Beside the top step of an outdoor stair, people need a handrail that rises from the floor and runs level to the next post. From the point where it stands on the floor, the rail's axis must be 1,064 mm up, and the post's flat face is 431 mm away. A flat knee bar joins the upright at 554 mm. A person may push sideways with 500 N at the corner, which the post helps to carry. It must suit a gloved hand and have no sharp corner. The yearly need is 12.

An upright and a level rail could be two tubes with a mitre, but a bend is quicker and leaves no edge under the hand. So it is one 38 × 2 tube in S235 with a single 90° bend of 80 mm radius. It rises 1,064 mm and runs 431 mm to the post.

If the upright takes half of the 500 N, its foot sees 250 × 1,064 = 266 N m. With a section modulus of 1,934 mm³ that is 138 MPa, against a yield of 235. Alone it would reach 275 and bend, so the weld to the post is part of its strength. Both ends are cut square, and paint follows welding.

CAD program (CadQuery, mm):

```python
"""Stair hoop."""

import cadquery as cq

POST, RAIL, RAIL_BEND = (50, 50, 2.5), (38, 2), 80
RAIL_Z = 3500
END_TOP = 2440
END_ROOF_T = 8
END_WEB_TOP = END_TOP - END_ROOF_T
FLOOR_T = 4
HOOP_X = 164
STAIR_POST_X = 620


def stair_hoop_path():
    height = RAIL_Z - END_WEB_TOP - FLOOR_T
    return (
        cq.Workplane("XZ")
        .moveTo(0, 0)
        .lineTo(0, height - RAIL_BEND)
        .tangentArcPoint((RAIL_BEND, height), relative=False)
        .lineTo(STAIR_POST_X - POST[0] / 2 - HOOP_X, height)
    )


diameter, wall = RAIL

result = (
    cq.Workplane("XY")
    .circle(diameter / 2)
    .circle(diameter / 2 - wall)
    .sweep(stair_hoop_path())
)
```
